- Houses a gear motor, mounts it on a panel and forms the rear coil's rear magnetic face.
- Datum: motor axis and rear face, z forward; shaft toward −y.
- Panel at z 38: M4 screws, 58.2 mm apart on the diameter or 57.1 apart at y 5.55. Ø7 heads behind.
- Magnet Ø24.2, 12 poles, from z 3. A steel plate at z 10.25 has poles at 15° and every 60°; six more go between them.
- Coil former on z 1: bore Ø27.6, pegs Ø3.1 at radius 18.3, 15° and 195°.
- Steel discs Ø48.08 from z 10.25. Cover on z 35.6, with tongues 10.9 wide at −y and 7.9 wide at y 15.5, both sides.
- Axle Ø2 on the axis; lead guard 10 × 11 at 82.5°, z 11.25.
- Jam torque 2.6 N·m; 60 N sideways at z 53; 20 N forward on the cover.
- Dry; discs earth through the screws, with toothed washers.
- 300,000 a year.

One deep-drawn cup of DC01 can be housing, magnetic face and mount, because this steel is soft enough to draw and carries flux well.

- **Wall:** 1 mm. The screw heads reach in to 29.1 − 3.5 = 25.6 mm from the axis. The wall's 25.0 plus a 0.5 bend under the ears just clears them.
- **Bore:** Ø48.00, so the discs are 0.08 tight. It is masked when the can is painted black, since flux and earth current cross there.
- **Claws:** six, lanced from the floor and bent up at radius 12.5, 0.4 from the magnet. 
- **Ears:** left from the draw's flange, each with two Ø4.2 holes for the two screw patterns.
- **Rim:** three notches seat the cover at z 35.6. Four bits of rim are pushed in over it, and the notch floors take that force.
- **Axle hole:** 0.03 tight. The floor is staked round the pin, as 1 mm of sheet is a short grip.

CAD program (FreeCAD, mm):

```python
"""Can."""

import math

import FreeCAD as App
import Part
from FreeCAD import Vector

SHEET, BEND_R, BEND_K = 1.0, 0.5, 0.4
BEND_ARC = (BEND_R + BEND_K * SHEET) * math.pi / 2
PIN_FIT = 0.03
CAN_R, CAN_H, FLOOR_FILLET, RIM_R = 25.0, 38.0, 2.5, 25.3
EAR_ANGLE, EAR_TIP, EAR_ROOT_W, EAR_TIP_W, EAR_FILLET = 5.5, 32.4, 15.0, 12.0, 3.0
MOUNT_D, MOUNT_R = 4.2, 29.1  # 50 mm frame, for M4: one pair on the diameter, the other 57.2 apart
NOTCH_W, COVER_Z = 11.0, 35.6  # the notches' floors are the cover's seat
REAR_NOTCH_Y, REAR_NOTCH_W = 15.5, 8.0  # the two rear notches are cut straight across
STAKE_ANGLES, STAKE_W, STAKE_LAP, STAKE_DEPTH = (62, 118, 222, 318), 2.0, 0.9, 0.8
STAKE_RING_D, STAKE_RING_W, STAKE_RING_DEPTH = 3.4, 0.4, 0.15
PEG_ANGLE, PEG_R, PEG_HOLE_D = 15, 18.3, 3.2
CLAWS, CLAW_R, CLAW_ROOT_W, CLAW_TIP_W, WINDOW_R = 6, 12.5, 5.0, 3.2, 20.6
POLE_PITCH = 180 / CLAWS
CLAW_ANGLES = [PEG_ANGLE + (2 * i + 1) * POLE_PITCH for i in range(CLAWS)]
CLAW_H = WINDOW_R - CLAW_R - BEND_ARC + 2 * BEND_R + SHEET  # as much as a window gives
LEAD_ANGLE = PEG_ANGLE + 2.25 * POLE_PITCH
BOBBIN_H = 9.0
PIP_H = 0.25
PORT_W, PORT_H, PORT_FILLET = 10.0, 11.0, 2.5  # the leads' window in the wall
MID_Z = 2 * SHEET + BOBBIN_H + PIP_H
PIN_D = 2.0
PIN_SEAT_D = PIN_D - PIN_FIT


def round_about(shape, angles, r=0, z=0):
    """Copies of a shape, moved out to r and up to z and turned about the can's axis."""
    moved = shape.translated(Vector(r, 0, z))
    return [moved.rotated(Vector(0, 0, 0), Vector(0, 0, 1), a) for a in angles]


def polygon_face(points):
    return Part.Face(Part.makePolygon(points + points[:1]))


def rounded_face(points, radii):
    """A polygon's face with each corner rounded to its radius, 0 for a sharp one."""
    corners = []
    for i, (point, radius) in enumerate(zip(points, radii)):
        back = (points[i - 1] - point).normalize()
        ahead = (points[(i + 1) % len(points)] - point).normalize()
        half = back.getAngle(ahead) / 2
        setback = radius / math.tan(half)
        middle = point + (back + ahead).normalize() * (radius / math.sin(half) - radius)
        corners.append((point + back * setback, middle, point + ahead * setback))
    edges = []
    for i, (start, middle, end) in enumerate(corners):
        edges.append(Part.LineSegment(corners[i - 1][2], start).toShape())
        if radii[i]:
            edges.append(Part.Arc(start, middle, end).toShape())
    return Part.Face(Part.Wire(edges))


def bent_tab(root_w, tip_w, height):
    """A tab that leaves a sheet lying on z = 0 at x = 0, toward +x, and is bent upright."""
    outer = BEND_R + SHEET
    root = polygon_face([
        Vector(0, -root_w / 2, 0),
        Vector(0, root_w / 2, 0),
        Vector(0, root_w / 2, SHEET),
        Vector(0, -root_w / 2, SHEET),
    ])
    bend = root.revolve(Vector(0, 0, outer), Vector(0, -1, 0), 90)
    upright = polygon_face([
        Vector(BEND_R, -root_w / 2, outer),
        Vector(BEND_R, root_w / 2, outer),
        Vector(BEND_R, tip_w / 2, height),
        Vector(BEND_R, -tip_w / 2, height),
    ]).extrude(Vector(SHEET, 0, 0))
    return bend.fuse(upright).removeSplitter()


def flat_claw():
    """A claw's outline before bending, from its root at x = 0."""
    side = [(0, CLAW_ROOT_W / 2), (BEND_ARC, CLAW_ROOT_W / 2), (WINDOW_R - CLAW_R + BEND_R, CLAW_TIP_W / 2)]
    return polygon_face([Vector(x, -y, 0) for x, y in side] + [Vector(x, y, 0) for x, y in side[::-1]])


def drawn_cup(flange_r):
    """The can as it leaves the draw, with its whole flange."""
    bore, under = CAN_R - SHEET, CAN_H - SHEET
    section = rounded_face(
        [
            Vector(0, 0, 0),
            Vector(CAN_R, 0, 0),
            Vector(CAN_R, 0, under),
            Vector(flange_r, 0, under),
            Vector(flange_r, 0, CAN_H),
            Vector(bore, 0, CAN_H),
            Vector(bore, 0, SHEET),
            Vector(0, 0, SHEET),
        ],
        [0, FLOOR_FILLET, BEND_R, 0, 0, BEND_R + SHEET, FLOOR_FILLET - SHEET, 0],
    )
    return section.revolve(Vector(0, 0, 0), Vector(0, 0, 1), 360)


def notches(play=0):
    """The rim's three notches in plan, or the cover's tongues."""
    front_w, rear_w = NOTCH_W - play, REAR_NOTCH_W - play
    front = Part.makePlane(front_w, CAN_R, Vector(-front_w / 2, -1.5 * CAN_R, 0))
    rear = Part.makePlane(2 * RIM_R, rear_w, Vector(-RIM_R, REAR_NOTCH_Y - rear_w / 2, 0))
    return Part.makeCompound([front, rear])


staked = True

ear = rounded_face(
    [
        Vector(CAN_R - SHEET, -EAR_ROOT_W / 2, 0),
        Vector(EAR_TIP, -EAR_TIP_W / 2, 0),
        Vector(EAR_TIP, EAR_TIP_W / 2, 0),
        Vector(CAN_R - SHEET, EAR_ROOT_W / 2, 0),
    ],
    [0, EAR_FILLET, EAR_FILLET, 0],
).extrude(Vector(0, 0, CAN_H))
trim = Part.makeCylinder(RIM_R, CAN_H).multiFuse(round_about(ear, (EAR_ANGLE, 180 - EAR_ANGLE))).removeSplitter()
can = drawn_cup(EAR_TIP + 2).common(trim)

mount_hole = Part.makeCylinder(MOUNT_D / 2, CAN_H)
can = can.cut(round_about(mount_hole, (0, 2 * EAR_ANGLE, 180, 180 - 2 * EAR_ANGLE), MOUNT_R))
can = can.cut(notches().translated(Vector(0, 0, COVER_Z)).extrude(Vector(0, 0, CAN_H - COVER_Z)))

# Floor: lanced claws, peg holes and the centre pin's hole
floor_cuts = round_about(flat_claw().extrude(Vector(0, 0, SHEET)), CLAW_ANGLES, CLAW_R - BEND_R)
floor_cuts += round_about(Part.makeCylinder(PEG_HOLE_D / 2, SHEET), (PEG_ANGLE, PEG_ANGLE + 180), PEG_R)
floor_cuts.append(Part.makeCylinder(PIN_SEAT_D / 2, SHEET))
can = can.cut(floor_cuts)
claw = bent_tab(CLAW_ROOT_W, CLAW_TIP_W, CLAW_H)
can = can.multiFuse(round_about(claw, CLAW_ANGLES, CLAW_R - BEND_R)).removeSplitter()

port = rounded_face(
    [
        Vector(0, -PORT_W / 2, -PORT_H / 2),
        Vector(0, PORT_W / 2, -PORT_H / 2),
        Vector(0, PORT_W / 2, PORT_H / 2),
        Vector(0, -PORT_W / 2, PORT_H / 2),
    ],
    [PORT_FILLET] * 4,
).extrude(Vector(3 * SHEET, 0, 0))
can = can.cut(round_about(port, [LEAD_ANGLE], CAN_R - 2 * SHEET, MID_Z))

if staked:  # the floor is staked round the centre pin, and four bits of the rim are pushed in over the cover
    ring = Part.makeCylinder(STAKE_RING_D / 2, STAKE_RING_DEPTH).cut(
        Part.makeCylinder(STAKE_RING_D / 2 - STAKE_RING_W, STAKE_RING_DEPTH)
    )
    can = can.cut(ring)
    dent = Part.makeBox(2 * SHEET, STAKE_W, STAKE_DEPTH, Vector(0, -STAKE_W / 2, 0))
    can = can.cut(round_about(dent, STAKE_ANGLES, CAN_R - SHEET, CAN_H - STAKE_DEPTH))
    stake = Part.makeBox(
        STAKE_LAP + SHEET / 2, STAKE_W, CAN_H - STAKE_DEPTH - COVER_Z - SHEET, Vector(0, -STAKE_W / 2, 0)
    )
    can = can.multiFuse(round_about(stake, STAKE_ANGLES, CAN_R - SHEET - STAKE_LAP, COVER_Z + SHEET))

result = can.removeSplitter()
Part.show(result)
```
